The left upright of a cabinet's face frame joins the frame to the cabinet's side and borders the door opening. Heights count from the floor, depths from the frame's front face, and widths outward from the opening's edge. Pine rails 40 mm thick butt against the opening's edge from 3 to 124 mm and from 1,939 to 2,100 mm up; their grain runs across the cabinet, so they swell in height. The plywood side, 18 mm thick, lies between 52 and 70 mm out and starts 30 mm deep. The shut door fills the depth from 20 to 40 mm. When it is forced past its stop, it pushes outward with 333 N at heights of 154.5 and 1,908.5 mm. Humidity varies from 35 to 65 %; 400 are needed yearly.

Pine, sawn from planed stock to 70 × 40 mm and 2,097 mm long, keeps the foot 3 mm off the floor and ends flush with the door's back and the side's outer face.

A rebate 18 mm wide and 10 mm deep, routed along the rear outer corner, takes the side's front edge. It locates the side while the glue sets, and leaves 30 mm of wood in front.

Each rail is held by two 10 × 50 mm dowels, 64 mm apart about the rail's middle. Their holes are 26 mm deep, which leaves 1 mm for glue and 44 mm of wood to the outer face. Only the dowels are glued: a rail's swelling height would work against a fully glued butt joint, because the stile doesn't grow along its grain. Both forces from the door land 30.5 mm from a rail, so they hardly bend the stile.

The part in CadQuery (millimetres):

```python
"""Left frame stile."""

import cadquery as cq

HEIGHT = 2100
GLIDE = 3
BOARD = 18
SIDE_LAP = 10
FRAME_W, SILL, LINTEL = 70, 124, 1939
FRAME_T = 40
FRAME_RAILS = (GLIDE, SILL), (LINTEL, HEIGHT)
FRAME_DOWEL = (10, 50)
FRAME_DOWEL_PITCH = 64

dowels = [(FRAME_T / 2, (lo + hi + s * FRAME_DOWEL_PITCH) / 2) for lo, hi in FRAME_RAILS for s in (-1, 1)]

result = (
    cq.Workplane("XY", origin=(0, 0, GLIDE))
    .polyline([
        (0, 0),
        (0, FRAME_T),
        (BOARD - FRAME_W, FRAME_T),
        (BOARD - FRAME_W, FRAME_T - SIDE_LAP),
        (-FRAME_W, FRAME_T - SIDE_LAP),
        (-FRAME_W, 0),
    ])
    .close()
    .extrude(HEIGHT - GLIDE)
    .copyWorkplane(cq.Workplane("YZ"))
    .pushPoints(dowels)
    .hole(FRAME_DOWEL[0], FRAME_DOWEL[1] / 2 + 1)
)
```
